Screwed into the piston rod of an air cylinder, this piece drives the connecting link of a press toggle. The rod is 40 mm thick with an M24 thread 33 mm deep; 25 mm above its end face lies the link's 16 mm pin, held by circlips whose inner faces are 30.4 mm apart, and the link's eye is 10 mm thick and 32 mm across and rocks up to 2.3 degrees off the rod's line. It pushes with 12 kN, pulls with 11 kN over a 27 mm stroke, passes through a 48 mm hole and must be tightened with a spanner; twenty a year.

Most of the piece is round, so it is turned from C45 and then slotted. The 38 mm body leaves 5 mm all round in the hole it passes.

An 11 mm slot gives the link half a millimetre each side. Its floor is 8 mm above the rod's face, and the eye comes down to 25 − 16 = 9 mm, so it clears by 1 mm.

Two flats 30 mm apart serve the spanner and also give the circlips a face, with 0.4 mm of play. They leave cheeks 9.5 mm thick, on which the pin presses with 12,000 / (2 x 9.5 x 16) = 39 MPa. The pin hole is reamed through both cheeks in one pass, so they line up.

The M24 stud is 31 mm long and does not bottom in the rod. Its 19.5 mm relief lets the shoulder seat fully, and carries the pull at 11,000 / 299 = 37 MPa.

CAD program (FreeCAD, mm):

```python
"""Rod fork."""

import FreeCAD as App
import Part
from FreeCAD import Vector

CONROD_T = 10
FORK_PIN_D = 16
FORK_D, FORK_FLATS, FORK_PIN_H, FORK_H, FORK_FLOOR, FORK_STUD_D, FORK_STUD_L = 38, 30, 25, 40, 8, 24, 31
MINUS_X = Vector(-1, 0, 0)
LEAD_IN = 0.5


def turned(section):
    """A solid of revolution about z from its half section (radius, z)."""
    points = [Vector(r, 0, z) for r, z in section]
    face = Part.Face(Part.makePolygon(points + points[:1]))
    return face.revolve(Vector(0, 0, 0), Vector(0, 0, 1), 360)


def block(x0, x1, y0, y1, z0, z1):
    """A box between two corners."""
    corner = Vector(min(x0, x1), min(y0, y1), min(z0, z1))
    return Part.makeBox(abs(x1 - x0), abs(y1 - y0), abs(z1 - z0), corner)


FORK_SLOT, FORK_RELIEF, FORK_RELIEF_D = CONROD_T + 1, 5, 19.5
FORK_SECTION = [(FORK_STUD_D / 2 - 2, -FORK_STUD_L), (FORK_STUD_D / 2, 2 - FORK_STUD_L), (FORK_STUD_D / 2, -FORK_RELIEF), (FORK_RELIEF_D / 2, -FORK_RELIEF), (FORK_RELIEF_D / 2, 0), (FORK_D / 2, 0),
                (FORK_D / 2, FORK_H - 1), (FORK_D / 2 - 1, FORK_H)]

fork = turned([(0, -FORK_STUD_L), *FORK_SECTION, (0, FORK_H)])
fork = fork.cut(block(-FORK_SLOT / 2, FORK_SLOT / 2, -FORK_D, FORK_D, FORK_FLOOR, FORK_H))
for s in (-1, 1):  # flats for the spanner and the circlips
    fork = fork.cut(block(s * FORK_FLATS / 2, s * FORK_D, -FORK_D, FORK_D, 0, FORK_H))

# fork pin
r = FORK_PIN_D / 2
hole = turned([(0, 0), (r + LEAD_IN, 0), (r, LEAD_IN), (r, FORK_FLATS), (0, FORK_FLATS)])
hole.Placement = App.Placement(Vector(FORK_FLATS / 2, 0, FORK_PIN_H), App.Rotation(Vector(0, 0, 1), MINUS_X))
fork = fork.cut(hole)

result = fork.removeSplitter()
Part.show(result)
```
